When a robot's upper arm swings too far forward, a lug on it comes down on this part, which is fixed to the front of the turret's iron shoulder ring. The datum is midway between two M12 threads on the floor of a groove in the ring. Directions are out (forward), up, and toward the arm (sideways).

- Threads: 12 mm to each side of the datum.
- Groove: 36 mm high, about 16 mm deep. It is open toward the arm at 29 mm, and closed 30 mm the other way with R7 corners.
- A rubber pad, 24 x 64 mm and 12 mm thick, is glued on top. Its underside is 18 mm up. It covers 18 to 42 mm out and 9 to 73 mm toward the arm.
- Beyond the groove's open end the arm's hub turns, up to 16 mm out.
- Blow: about 48 kN downward, 54 mm toward the arm and 30 mm out.
- 1,000 a year.

The blow lands well to one side of the groove, so it brings a moment of 48 x 0.054 = 2.6 kN m as well as the force. Two M12 screws in clearance holes should not carry that. A tongue, 54 x 35.85 x 18 mm, fills the groove with 0.15 mm of play, and the flanks take both. The screws keep it in, and hold it against tipping: the blow lands about 22 mm in front of the middle of the flanks, which turns the block outward with 48 x 0.022 = 1.06 kN m. The tongue then leans on its lower edge, 18 mm below the screws, and each takes 1,060 / (2 x 18) = 29 kN. M12 screws of grade 12.9, tightened to about 70 kN each, bear that. Their heads sit 14 mm above the groove's floor, in deep counterbores.

In front of the tongue lies a block 24 mm thick and 48 mm high, which runs 77 mm toward the arm and carries the whole pad. Its back is 18 mm out, clear of the turning hub. Where the block leaves the tongue it bends with 48,000 x 27 / 9,180 = 141 MPa. C45, milled and tempered to 32 HRC, bears that and the pressure on the tongue.

The top of block and tongue is one plane. Away from the arm nothing lands, and the front is cut off at 45°.

The model, in FreeCAD:

```python
"""J2 stop. The origin lies in the plane of the block's back: from the brief's datum 18 mm out, 41 mm toward the arm and 6 mm down.
x points away from the arm, y up and z out."""

import math
import FreeCAD as App
import Part
from FreeCAD import Vector


def polar(r, angle):
    return r * math.cos(math.radians(angle)), r * math.sin(math.radians(angle))


def circle_of(pcd, count, start=0):
    return [polar(pcd / 2, start + 360 * k / count) for k in range(count)]


EASY = 0.15
METRIC = {3: (0.5, 3.4, 5.5, 2.5, 6.5), 4: (0.7, 4.5, 7, 3, 8), 5: (0.8, 5.5, 8.5, 4, 10), 6: (1, 6.6, 10, 5, 11),
          8: (1.25, 9, 13, 6, 14.5), 10: (1.5, 11, 16, 8, 18), 12: (1.75, 13.5, 18, 10, 20), 20: (2.5, 22, 30, 17, 34)}
J2_STOP = (24, 72, 48)  # block: thickness, length of its front as far as the slope, height
J2_TONGUE, J2_TONGUE_AT = (54, 36, 18), (41, 6)  # on the block's back; it lies in a groove in the ring, whose flanks take the blow
J2_STOP_SPOTS, J2_STOP_M, J2_STOP_GRIP = circle_of(24, 2), 12, 14


def pad(x0, x1, y0, y1, z0, z1, radius):
    """A block between two heights, with its upright edges rounded."""
    box = Part.makeBox(x1 - x0, y1 - y0, z1 - z0, Vector(x0, y0, z0))
    return box.makeFillet(radius, [e for e in box.Edges if e.BoundBox.ZLength > 1])


def j2_tongue():
    length, high, deep = J2_TONGUE
    x, y = J2_TONGUE_AT
    return pad(x - length / 2, x + length / 2, y - (high - EASY) / 2, y + (high - EASY) / 2, -deep, 0, 4)


def j2_stop_block():
    thick, length, high = J2_STOP
    return pad(-length / 2, J2_TONGUE_AT[0] + J2_TONGUE[0] / 2, -high / 2, (high - EASY) / 2, 0, thick, 4)


def j2_stop_slope():
    """What stands above the slope; the block runs out over its tongue."""
    thick, length, high = J2_STOP
    x, y, z = length / 2, -high, thick
    points = [Vector(x - 10, y, z + 10), Vector(x + 50, y, z - 50), Vector(x + 50, y, z + 10)]
    face = Part.Face(Part.makePolygon(points + points[:1]))
    return face.extrude(Vector(0, 2 * high, 0))


def cleared(spots, m, grip):
    """Clearance holes, with a counterbore through to the front."""
    seat = grip - J2_TONGUE[2]
    tools = []
    for u, v in spots:
        x, y = J2_TONGUE_AT[0] + u, J2_TONGUE_AT[1] + v
        tools.append(Part.makeCylinder(METRIC[m][1] / 2, grip, Vector(x, y, -J2_TONGUE[2])))
        tools.append(Part.makeCylinder(METRIC[m][4] / 2, J2_STOP[0] - seat, Vector(x, y, seat)))
    return tools


stop = j2_stop_block().fuse(j2_tongue()).removeSplitter()
stop = stop.cut(j2_stop_slope())
for tool in cleared(J2_STOP_SPOTS, J2_STOP_M, J2_STOP_GRIP):
    stop = stop.cut(tool)

result = stop.removeSplitter()
Part.show(result)
```
